A drone's parcel box, open at the top, has flanges along both sides that measure 153 mm across and slide into channels under the craft; it needs a cover that staff lift off by hand once the box is out. Inside, the end walls are 205.6 mm apart and the side walls 137.6 mm; the channels are 155 mm apart at their bottoms and leave 2.2 mm of height above the flanges. The cover must not shift while the box is pushed in or come off in flight, and 100 a year are needed.

The channels already hold the flanges, so I let them hold the cover too and need no catch. It is one laser-cut blank of 1.2 mm 5052, painted, that lies on the flanges at the same 153 mm width. That leaves 1 mm of play above it.

At each end a lip, 134 mm wide, bends down 8.4 mm inside the end wall with 1.2 mm to spare. The cover can rise only 1 mm in the channels, so the lips can't climb out and it can slide no more than 1.2 mm either way lengthwise. The four corners are cut back 4 mm over 12 mm, so that the cover finds the channels along with the box. Water that runs off its ends can enter by the gap at the lips, so anything that must stay dry needs a bag.

The cover's edges give staff nothing to lift it by: its sides end flush with the flanges, and even pushed fully aside it overhangs them by only 1.8 mm. So the blank has a 25 mm finger hole in the middle, cut with the outline and deburred before painting. The parcel must leave about 20 mm free under the hole for the finger, and water can enter there too.

CAD program (FreeCAD, mm):

```python
"""Box lid. It lies on the box's flanges, and its lips drop inside the end walls.

z counts from the ground under the standing craft; the flanges' tops are at z = 381.
"""

import FreeCAD as App
import Part
from FreeCAD import Vector

SHEET_CORNER = 3  # on every flange that a hand meets
BOX_T = 1.2
BOX_HALF = 70
BOX_Y = 104
BOX_Z = (263, 381)
BOX_FLANGE = 76.5
BOX_TAPER = (4, 12)  # lead-in on flanges and lid
LID_LIP, LID_LIP_HALF, LID_LIP_Y = 9, BOX_HALF - 2.5 * BOX_T, BOX_Y - 2.5 * BOX_T
FINGER_HOLE = 25  # staff lift the lid by it; its edge is deburred before painting


def both_sides(half):
    """A right half outline from front to rear, closed by its mirror image."""
    return [*half, *[(-x, y) for x, y in reversed(half)]]


def rounded_block(half_x, half_y, bottom, top, radius):
    """A block whose two upper edges along x are rounded."""
    block = Part.makeBox(2 * half_x, 2 * half_y, top - bottom, Vector(-half_x, -half_y, bottom))
    edges = [e for e in block.Edges
             if abs(e.CenterOfMass.z - top) < 0.01 and abs(abs(e.CenterOfMass.y) - half_y) < 0.01]
    return block.makeFillet(radius, edges)


def bent(half_x, half_y, bottom, mid, thickness):
    """Sheet bent down at both ends, about its middle line; the inside radius is one thickness."""
    t = thickness / 2
    outside = rounded_block(half_x, half_y + t, bottom, mid + t, 2 * thickness)
    inside = rounded_block(half_x, half_y - t, bottom, mid - t, thickness)
    return outside.cut(inside)


def lid_sheet():
    x, y = BOX_FLANGE, LID_LIP_Y - 3 * BOX_T
    points = both_sides([(x - BOX_TAPER[0], -y), (x, BOX_TAPER[1] - y), (x, y - BOX_TAPER[1]), (x - BOX_TAPER[0], y)])
    corners = [Vector(px, py, BOX_Z[1]) for px, py in points]
    sheet = Part.Face(Part.makePolygon(corners + corners[:1])).extrude(Vector(0, 0, BOX_T))
    upright = [e for e in sheet.Edges if e.BoundBox.ZLength > BOX_T / 2]
    return sheet.makeFillet(SHEET_CORNER, upright)


mid = BOX_Z[1] + BOX_T / 2
lid = bent(LID_LIP_HALF, LID_LIP_Y, mid - LID_LIP, mid, BOX_T)
lid = lid.fuse(lid_sheet()).removeSplitter()
lid = lid.cut(Part.makeCylinder(FINGER_HOLE / 2, 3 * BOX_T, Vector(0, 0, BOX_Z[1] - BOX_T)))

result = lid
Part.show(result)
```
